- Carries the overhung drive shaft of a track sprocket, so that the gear reducer sees torque only.
- Datum: the inner face of an 8 mm upright plate, positive outward. The reducer bolts up from inside. It has an 80 mm pilot, 3 mm high, and four M8 threads on a 95 mm circle.
- Shaft: two sealed 6305 bearings (25 × 62 × 17 mm) at −6 to 11 and 47 to 64, with a collar between them.
- The sprocket hub's 40 mm nose starts at 64, and its 60 mm body at 78. Seal: 40 × 62 × 7 mm.
- Track pull: up to 3.5 kN at 97. Torque: up to 320 N m.
- Mud and water outside. 400 a year.

With the pull at 97 mm, the outer bearing takes 3.5 × 94.5 / 53 = 6.2 kN. Both seats must be in line, so they share one 62 mm bore, finished in one chucking. The outer rings stand still and slide in. They are held between a shoulder at the inner end and a circlip groove at 64 mm. The same bore takes the seal.

The body is 74 mm in diameter, which leaves a 6 mm wall, and 4.5 mm at the groove. It ends at 76.5 mm, 1.5 mm short of the hub's body.

A flange of 116 × 14 mm is clamped between plate and reducer by the reducer's own screws, through four 9 mm holes. A recess 4 mm deep centres on the reducer's pilot.

It is turned from a C45 slug; a casting would still need every one of these faces machined. Zinc plating keeps rust off.

CAD program (OpenSCAD, mm):

```openscad
// Bearing housing. z runs outward from the middle of the vehicle; the plate's inner face, the brief's datum, lies at z = 228.

$fn = 192;
eps = 0.01;

CLEAR_M8 = 9;   // ISO 273, medium
LEAD_IN = 0.6;  // chamfer of bores and shaft ends
B6305 = [25, 62, 17, 36.6];
DRIVE_PLATE_Y = 228;
HOUSING_FLANGE = [116, 14];
HOUSING_D = 74;
HOUSING_END = 304.5;
HOUSING_SHOULDER = 55;
HOUSING_Y = DRIVE_PLATE_Y - HOUSING_FLANGE[1];
HOUSING_GROOVE = [65, 2.15];
HOUSING_RECESS = 4;
BEARING_Y = [222, 275];
HUB_Y = BEARING_Y[1] + B6305[2];
REDUCER_PILOT = 80;
REDUCER_PCD = 95;

// the outer rings stand still, and slide in: H7
PILOT_BORE = REDUCER_PILOT + 0.05;
HOUSING_BORE = B6305[1] + 0.02;

module ring_of(count, diameter, start = 0) {
    for (k = [0 : count - 1])
        rotate([0, 0, start + 360 * k / count])
            translate([diameter / 2, 0, 0])
                children();
}

// A cylinder on the z axis, from z0 to z1.
module rod(d, z0, z1) {
    translate([0, 0, z0])
        cylinder(d = d, h = z1 - z0);
}

// Flange and barrel, with their outer chamfers.
module body() {
    flange_r = HOUSING_FLANGE[0] / 2;
    barrel_r = HOUSING_D / 2;
    rotate_extrude()
        polygon([
            [0, HOUSING_Y],
            [flange_r - LEAD_IN, HOUSING_Y],
            [flange_r, HOUSING_Y + LEAD_IN],
            [flange_r, DRIVE_PLATE_Y],
            [barrel_r, DRIVE_PLATE_Y],
            [barrel_r, HOUSING_END - LEAD_IN],
            [barrel_r - LEAD_IN, HOUSING_END],
            [0, HOUSING_END]
        ]);
}

// Cutter for the chamfer of a bore that opens upward at z = 0.
module lead_in(d) {
    translate([0, 0, -LEAD_IN])
        cylinder(r1 = d / 2, r2 = d / 2 + LEAD_IN + eps, h = LEAD_IN + eps);
}

difference() {
    body();

    rod(HOUSING_SHOULDER, HOUSING_Y - eps, HOUSING_END + eps);

    // takes the reducer's pilot
    rod(PILOT_BORE, HOUSING_Y - eps, HOUSING_Y + HOUSING_RECESS);
    translate([0, 0, HOUSING_Y])
        mirror([0, 0, 1])
            lead_in(PILOT_BORE);

    // bearing seat and retaining ring groove
    rod(HOUSING_BORE, BEARING_Y[0], HOUSING_END + eps);
    rod(HOUSING_GROOVE[0], HUB_Y, HUB_Y + HOUSING_GROOVE[1]);
    translate([0, 0, HOUSING_END])
        lead_in(HOUSING_BORE);

    // screws to the reducer
    ring_of(4, REDUCER_PCD, 45)
        rod(CLEAR_M8, HOUSING_Y - eps, DRIVE_PLATE_Y + eps);
}
```
